Design the push-on cap that protects the male end of a sterile luer valve until use. Heights are from the rim of the valve's collar, positive towards the valve's body.

- Collar: polycarbonate, 8.0 mm inside; outside 10.0 mm at the rim, 10.12 mm at +6.4 mm, where the body steps out to 10.25 mm.
- The luer tip reaches to −2.8 mm and is about 4.1 mm across at the rim.
- Two movable arms end level with the rim, within 6.6 mm across. Pressing them opens the valve, so the cap may touch neither arms nor tip.
- It stays on in the bag and comes off by hand with at most 20 N.
- Ethylene oxide must reach the tip with the cap on.
- Gloved fingers need a hold on it.

Quantity: 5,000,000 a year.

The cap must grip a hard collar gently, so I choose LDPE, which gives. It is injection moulded, gated in the closed end.

A smooth bore would seal the gas out. Instead a helical ridge, 9.95 mm across inside, grips the collar with 0.05 to 0.17 mm of interference, and gas travels along the channel between its turns. The ridge is at most 0.15 mm high, which on both sides makes 0.3 mm, about 3% of the diameter, so it strips off the core. I estimate 16 N to pull the cap off, to be tested.

Four lugs inside stop the collar's rim after 6.6 mm of travel. They start 8.0 mm across, well outside the arms, and gas passes between them.

Below the skirt the cap narrows to a hollow stem. The luer tip dips into it with about 0.2 mm of air a side. Four ribs on the stem give the fingers a hold. Skirt, stem and ribs all taper for release.

The part in build123d (millimetres):

```python
"""Cap. Heights are from its closed end; the collar's rim comes to rest at 15.4."""

from build123d import *

CAP_H = 22
SHOULDER_Z = 13.1
CAP_WALL = 0.8
SKIRT_D, SKIRT_FOOT_D, CAP_RIM_D, CAP_RIM_H = 11.6, 11.35, 11.9, 0.7
CAP_STEM_D, CAP_STEM_TOP_D, CAP_FLOOR_Z = 5.6, 6.1, 1.2
FINS, FIN_W, FIN_Z, FIN_R, FIN_TOP_R, FIN_TURN = 4, 1.2, 1.4, 3.35, 3.65, -30
STOP_W, STOP_H, STOP_R = 1.2, 1.5, 4.0
RIDGE_PITCH, RIDGE_ROOT_W, RIDGE_CREST_W, RIDGE_TURNS = 1.05, 0.55, 0.1, 6.5
SKIRT_BORE, SKIRT_FOOT_BORE, RIDGE_D = 10.25, 10.1, 9.95  # the ridge grips the collar by 0.05 to 0.17
CAP_SEAT_Z = SHOULDER_Z + CAP_WALL


def corners(sketch, *points):
    """The corners of a sketch that lie at these points."""
    return [sketch.vertices().sort_by_distance(point)[0] for point in points]


def ridge(root_r, crest_r, root_w, crest_w, lead, turns, edge=0):
    """A right-hand helical ridge that starts on +X at z = 0, as half turns. edge rounds its crest."""
    outline = [(root_r, -root_w / 2), (crest_r, -crest_w / 2), (crest_r, crest_w / 2), (root_r, root_w / 2)]
    with BuildPart() as half:
        with BuildLine() as path:
            Helix(lead, lead / 2, root_r)
        with BuildSketch(Plane.XZ) as section:
            with BuildLine():
                Polyline(*outline, close=True)
            make_face()
            if edge:
                fillet(corners(section, *outline[1:3]), edge)
        sweep(path=path.line, is_frenet=True)
    return [Pos(0, 0, k * lead / 2) * Rot(0, 0, 180 * k) * half.part for k in range(round(2 * turns))]


foot_r, top_r, rim_z = CAP_STEM_D / 2, CAP_STEM_TOP_D / 2, CAP_H - CAP_RIM_H
with BuildPart() as cap:
    with BuildSketch(Plane.XZ) as section:
        with BuildLine():
            Polyline((0, 0), (foot_r, 0), (top_r, SHOULDER_Z), (SKIRT_FOOT_D / 2, SHOULDER_Z), (SKIRT_D / 2, rim_z),
                     (CAP_RIM_D / 2 - 0.02, rim_z), (CAP_RIM_D / 2, CAP_H),
                     (SKIRT_BORE / 2 + 0.2, CAP_H), (SKIRT_BORE / 2, CAP_H - 0.5), (SKIRT_FOOT_BORE / 2, CAP_SEAT_Z),
                     (top_r - CAP_WALL, CAP_SEAT_Z), (foot_r - CAP_WALL, CAP_FLOOR_Z), (0, CAP_FLOOR_Z), close=True)
        make_face()
        fillet(corners(section, (foot_r, 0), (top_r, SHOULDER_Z), (SKIRT_FOOT_D / 2, SHOULDER_Z),
                       (top_r - CAP_WALL, CAP_SEAT_Z), (foot_r - CAP_WALL, CAP_FLOOR_Z)), 0.4)
    revolve(axis=Axis.Z)
    # Grip ribs on the stem
    with BuildPart(mode=Mode.PRIVATE) as fin:
        for z, root, tip, w in ((FIN_Z, foot_r, FIN_R, FIN_W), (SHOULDER_Z, top_r, FIN_TOP_R, FIN_W + 0.25)):
            with BuildSketch(Plane.XY.offset(z)), Locations((tip, 0)):
                RectangleRounded(tip - root + 0.5, w, 0.25, align=(Align.MAX, Align.CENTER))
        loft()
    with PolarLocations(0, FINS, FIN_TURN):
        add(fin)
    # Stops for the collar's rim
    with BuildSketch(Plane.XY.offset(CAP_SEAT_Z)), PolarLocations(STOP_R, FINS, FIN_TURN):
        Rectangle(SKIRT_BORE / 2 + 0.1 - STOP_R, STOP_W, align=(Align.MIN, Align.CENTER))
    extrude(amount=STOP_H)
    # Helical ridge, which grips the collar and lets sterilising gas by
    with Locations(Pos(0, 0, CAP_SEAT_Z + RIDGE_PITCH / 2) * Rot(0, 0, -90)):
        add(ridge(SKIRT_BORE / 2 + 0.05, RIDGE_D / 2, RIDGE_ROOT_W, RIDGE_CREST_W, RIDGE_PITCH, RIDGE_TURNS))

result = cap.part
```
